Four links push up the AGV's lifting carrier. Each link's top end is held in a fork of two cheeks under a steel mounting plate, and this part is the cheek.

From the pin's axis, the plate's underside is 26 mm up. The plate is 80 mm long in the plane of the link's swing and 48 wide. The link is 15 mm thick and needs a 16.2 mm gap. The pin is 20 mm, hardened, slid in by hand from one side. Its 42 mm head lies against the outside of the fork and is kept by one M5 screw, 16 mm from the axis.

A fork carries up to 3 kN, upwards. Both cheeks must line up well enough for the pin to slide. Eight per vehicle, so 2,400 a year.

Each cheek takes half of 3 kN. On a 20 mm pin in 10 mm of plate that is 7.5 MPa, so plain S235 will do, and 10 mm gives the M5 keeper screw a sound thread.

Round the pin the lug has a radius of 20 mm. Above, it flares to 70 mm, for a long weld on the 80 mm plate. Two cheeks and their gap measure 36.2 mm across, which leaves almost 6 mm of plate beside each for the fillet. The pin's head reaches to 5 mm below the plate, so the fillet's leg is 4 mm.

The keeper's thread sits 16 mm above the pin's axis, between pin and plate. All lugs have it, so any lug can be the one under the pin's head. The bore has a 0.5 mm lead-in on the side from which the pin comes.

Laser cutting suits 2,400 flat pieces. The bores are reamed in pairs after welding, so the pin slides through both.

The model, in CadQuery:

```python
"""Carrier lug. It lies flat: the pin's axis is z, and up, toward the plate, is +y."""

from math import cos, radians, sin
import cadquery as cq


def polar(r, angle):
    return r * cos(radians(angle)), r * sin(radians(angle))


HEIGHT = 325
DECK_T = 10
MAT_T = 3
DECK_Z = HEIGHT - MAT_T - DECK_T
PIN_D = 20
ARM_T = 10
EYE_R = 20
LUG_Z = 270
LUG_W = 70
LUG_PLATE_T = 10
KEEPER_R = 16
PAN_T = 6
LEAD_IN = 0.5


high = DECK_Z - PAN_T - LUG_PLATE_T - LUG_Z

result = (
    cq.Workplane("XY")
    .moveTo(*polar(EYE_R, -34))
    .lineTo(LUG_W / 2, high - 10)
    .lineTo(LUG_W / 2, high)
    .lineTo(-LUG_W / 2, high)
    .lineTo(-LUG_W / 2, high - 10)
    .lineTo(*polar(EYE_R, 214))
    .threePointArc((0, -EYE_R), polar(EYE_R, -34))
    .close()
    .extrude(ARM_T)
    .faces(">Z")
    .workplane(origin=(0, 0, ARM_T))
    .cskHole(PIN_D, PIN_D + 2 * LEAD_IN, 90)
    .pushPoints([(0, KEEPER_R)])
    .hole(5)
)
```
